A pocket tool's scissor handle, 200,000 a year, has to carry a folding knife on its underside and keep the hand off the shut edge. From the pivot axis (x to the tail, y away from the opposite handle, depth from mid-plane) it meets a 3.1 mm pin at the origin, a 2 mm pin at (51.2, −1.4), and two springs, 3.04 mm thick together, with feet pressing toward −y at x = 35.2, y = −4.7 with about 165 N each. The knife lies at depths 3.29 to 4.81, ground down to 3.9 at most beyond x = 43, its shut edge at y = 1.9 from x = 14 and its tip at (44.8, −2.6), with a nail slot at x = 15 to 22, y = −3 to −1 that must stay free; its heel, with flats at 3.68 mm and a crown at 4.29 mm, needs a spring, and its open stop at x = −2.2, y = 4.1 takes 210 N.

Spring, stop and guard can all come from the handle's own sheet, which saves pieces and rivets. I take 0.76 mm 420 stainless, blanked and formed over mandrels, then hardened and tempered. The walls stand 3.2 mm apart, and a web from x = 23.2 to 43.1 carries the springs' feet.

A flange on the underside is slit to leave a finger over the knife's heel. The finger tapers from 2.8 to 1.6 mm, and its end at x = −2.2 is the open stop. The slit ends in a 1.9 mm radius to spare the root. The program draws the finger free, 4.2° further in than it sits on the heel, 0.9 mm at its end; formed as it sits, it would only touch the flats and not press on them. As the heel presses it out, its end moves from x = −2.12 to the stop's −2.2.

Behind the finger the flange bends again into a guard. Its inner face is 6.44 mm deep, 1.6 mm clear of the knife, and it covers the edge from x = 18 but leaves the nail slot open. The edge's first 4 mm stay bare from below, set 2.1 mm in from the flange. The flange and its bends run on to x = 38, where the edge falls away toward the tip. If they ended at x = 29.8, the side that the hand squeezes would be open between wall and guard: a 4.1 mm slot, with the edge only 0.9 mm in from the wall's rim. Past x = 38 the slot remains, but there the edge lies 1.5 mm in at first and 2.4 mm by x = 40. Toward the tail the guard slopes down at 24° onto the wall, where the rear rivet holds it too, so the guard is tied at both ends. The slope has no hole and clears the knife's point by 0.7 mm; a 4 mm hole there would leave the point bare, 1.5 mm behind the outer face. Pivot and rivet holes are drilled after forming, located from the feet's seat.

The part in FreeCAD (millimetres):

```python
"""The scissor handle's frame. It is drawn with depth toward -Z and mirrored at the end, so that the result's +Z is the brief's depth."""

import FreeCAD as App
import Part
from FreeCAD import Vector
import math

SHEET, BEND_R = 0.76, 1.15
PLAY = 0.02
INSIDE = 1.6  # half the channel's width
OUTSIDE = INSIDE + SHEET
CORNER = BEND_R + SHEET
DEPTH = 7.2  # of the underside
FINGER_Z = OUTSIDE + BEND_R  # where the flanges' flats begin
FINGER_W, FLANGE_W = DEPTH - FINGER_Z, DEPTH - FINGER_Z - CORNER  # of those flats: at the fingers' roots, and beside the guard
POST_HOLE = 3.175
RIVET_HOLE = 2.05
SHORT_RIVET = (51.2, -1.4)
WEB_FROM = 23.2
WEB_TO = 43.1
RELIEF_TO = 44.2
SHORT_WEB = -5.6
SHORT_FLANGE = 4.75
SW = SHORT_WEB + CORNER
SF = SHORT_FLANGE - CORNER
FINGER_TIP, FINGER_ROOT = -2.12, 11.5  # the tip as formed; the heel presses it out to the open stop at -2.2
GUARD_FROM = 18
SHORT_FLANGE_TO = 38  # from here the knife's edge falls away toward its tip
FINGER_TIP_W = 1.6
SCOOP = [(3, 0, 8), (FINGER_ROOT + 0.8, 1.3, 1.9)]  # the slit ends in a wide round that reaches into the flat, so that the finger's root has no notch
FINGER = [(FINGER_ROOT - 2.5, FINGER_W, 4), (4, FINGER_TIP_W + 0.1, 8), (FINGER_TIP, FINGER_TIP_W, 0.4), (FINGER_TIP, 0, 0), *SCOOP]
SHORT_FINGER = [(GUARD_FROM, FLANGE_W, 0), (GUARD_FROM - 1.2, FLANGE_W, 0.6), (GUARD_FROM - 2.5, FINGER_W, 1), *FINGER]
SHORT_END = (56.4, -1.2, 0.8)
SHORT_FRONT = [(-4.2, -4.1, 4.1), (3, -4.7, 15), (10, -4.2, 60), (20, -4.1, 8), (WEB_FROM, SW, 0)]
SHORT_TAIL = [(WEB_TO, SW, 0), (RELIEF_TO, SW, 0.5), (RELIEF_TO, -4.9, 0.4), (50, -4.9, 9), SHORT_END,
              (52, 1, 15), (42, 3.7, 9)]
SHORT_SIDE = [(32, 1.3, 40), (17, 0.8, 60), (6, 2.7, 20), (-4.2, 5.3, 4.1)]
SHORT_BACK = [(SHORT_FLANGE_TO + 1.2, SF, 0), (SHORT_FLANGE_TO, SF, 0)]
SHORT_SLIT = [(FINGER_ROOT, SF, 0), (FINGER_ROOT - 1.1, SF, 0.5), (FINGER_ROOT - 1.1, 3.9, 0.5), (-4.1, 4, 3.9)]
SHORT_HOLES = [(5.5, -1.1, 3), (10.1, -1.1, 2.1), (37.7, -0.7, 2.7), (41.7, 0.3, 3.4), (46.3, 0, 4)]
RAMP_TO, RAMP_ANGLE, GUARD_Z = 48.7, 24, OUTSIDE + PLAY  # the guard's end comes down on the wall, under the rivet
RAMP_AT = RAMP_TO - (DEPTH - SHEET - GUARD_Z) / math.tan(math.radians(RAMP_ANGLE))
GUARD = [(GUARD_FROM, SF, 0), (GUARD_FROM, 0.5, 1), (24, -0.3, 30), (35, -3.5, 30), (45.5, -6.2, 10), (52.6, -3.7, 5), (55.6, -1.2, 0.8), (52, 1, 5), (44, 3.5, 20),
         (40, 4, 1), (SHORT_FLANGE_TO + 1.2, SF, 0.5), (SHORT_FLANGE_TO, SF, 0)]
GUARD_HOLES = [(31.5, 0, 2.4), (35.9, -0.1, 3.2)]  # none in the ramp, which covers the knife's point
FINGER_KNEE = FINGER_ROOT - 1
FINGER_SET = 1 + 4.2  # degrees: as the finger sits on the heel, and further in as it is formed, so that it presses


def outline(corners):
    """A closed wire through corners (x, y, r), each rounded to its own radius."""
    rounds = []
    for i, (x, y, r) in enumerate(corners):
        corner = Vector(x, y, 0)
        if not r:
            rounds.append([corner])
            continue
        back = (Vector(*corners[i - 1][:2], 0) - corner).normalize()
        ahead = (Vector(*corners[(i + 1) % len(corners)][:2], 0) - corner).normalize()
        half = back.getAngle(ahead) / 2
        start = corner + back * (r / math.tan(half))
        middle = corner + (back + ahead).normalize() * (r / math.sin(half) - r)
        end = corner + ahead * (r / math.tan(half))
        rounds.append([start, middle, end])
    edges = []
    for i, points in enumerate(rounds):
        last = rounds[i - 1][-1]
        if (points[0] - last).Length > 1e-6:  # bends may follow each other with no flat between
            edges.append(Part.LineSegment(last, points[0]).toShape())
        if len(points) == 3:
            edges.append(Part.Arc(*points).toShape())
    return Part.Wire(edges)


def pierced(z, thickness, corners, holes):
    """A plate from z up, less its round holes (x, y, d)."""
    plate = Part.Face(outline(corners)).translated(Vector(0, 0, z)).extrude(Vector(0, 0, thickness))
    for x, y, d in holes:
        plate = plate.cut(Part.makeCylinder(d / 2, thickness, Vector(x, y, z)))
    return plate


def fold(start, end, line, way, top, bottom):
    """Two bends and the flat between them, from the line where they begin toward way, between two outer faces."""
    outer, inner = line + way * CORNER, line + way * BEND_R
    profile = [
        (line, top, 0), (outer, top, CORNER), (outer, bottom, CORNER), (line, bottom, 0),
        (line, bottom + SHEET, 0), (inner, bottom + SHEET, BEND_R), (inner, top - SHEET, BEND_R), (line, top - SHEET, 0),
    ]
    face = Part.Face(outline(profile)).rotated(Vector(0, 0, 0), Vector(1, 1, 1), 120)  # x, y to Y, Z
    return face.translated(Vector(start, 0, 0)).extrude(Vector(end - start, 0, 0))


def finger(flange, corners):
    """The bend from the back wall and the flange's flat, which runs out into the leaf that presses on the knife's heel."""
    end = corners[0][0]
    face = [(FINGER_TIP, flange - (FINGER_KNEE - FINGER_TIP) * math.tan(math.radians(FINGER_SET))), (FINGER_KNEE, flange), (end, flange)]
    upper = Part.makeBox(2 * end, 2 * flange, FINGER_Z, Vector(0, 0, -FINGER_Z))
    bend = fold(FINGER_KNEE, end, flange - CORNER, 1, -INSIDE, -DEPTH).common(upper)
    points = [Vector(x, y, -DEPTH) for x, y in [(x, y - SHEET) for x, y in face] + face[::-1]]
    leaf = Part.Face(Part.makePolygon(points + points[:1])).extrude(Vector(0, 0, FINGER_W))
    profile = [(x, -FINGER_Z - depth, r) for x, depth, r in [(end, -CORNER, 0), *corners, (FINGER_ROOT, -CORNER, 0)]]
    side = Part.Face(outline(profile)).rotated(Vector(0, 0, 0), Vector(1, 0, 0), 90).extrude(Vector(0, 2 * flange, 0))
    return bend.fuse(leaf).common(side)


shared = [(0, 0, POST_HOLE), (*SHORT_RIVET, RIVET_HOLE)]
show_wall = pierced(INSIDE, SHEET, SHORT_TAIL + SHORT_SIDE + SHORT_FRONT, shared + SHORT_HOLES)
back_wall = pierced(-OUTSIDE, SHEET, SHORT_TAIL + SHORT_BACK + SHORT_SLIT + SHORT_FRONT, shared)

# edge guard
ramp = math.radians(RAMP_ANGLE)
shift = SHEET * math.tan(ramp / 2)  # of the bends' corners, from one face of the sheet to the other
guard_profile = [
    (0, SHEET - DEPTH, 0), (RAMP_AT, SHEET - DEPTH, BEND_R), (RAMP_TO, -GUARD_Z, CORNER), (RAMP_TO + 10, -GUARD_Z, 0),
    (RAMP_TO + 10, -GUARD_Z - SHEET, 0), (RAMP_TO + shift, -GUARD_Z - SHEET, BEND_R), (RAMP_AT + shift, -DEPTH, CORNER), (0, -DEPTH, 0),
]
guard = (
    Part.Face(outline(guard_profile))
    .rotated(Vector(0, 0, 0), Vector(1, 0, 0), 90)
    .translated(Vector(0, -10, 0))
    .extrude(Vector(0, 20, 0))
    .common(pierced(-DEPTH, DEPTH, GUARD, [*GUARD_HOLES, (*SHORT_RIVET, RIVET_HOLE)]))
)

frame = (
    show_wall
    .fuse(fold(WEB_FROM, WEB_TO, SW, -1, OUTSIDE, -OUTSIDE))
    .fuse(back_wall)
    .fuse(finger(SHORT_FLANGE, SHORT_FINGER))
    .fuse(fold(GUARD_FROM, SHORT_FLANGE_TO, SF, 1, -INSIDE, -DEPTH))
    .fuse(guard)
    .removeSplitter()
)

result = frame.mirror(Vector(0, 0, 0), Vector(0, 0, 1))
Part.show(result)
```
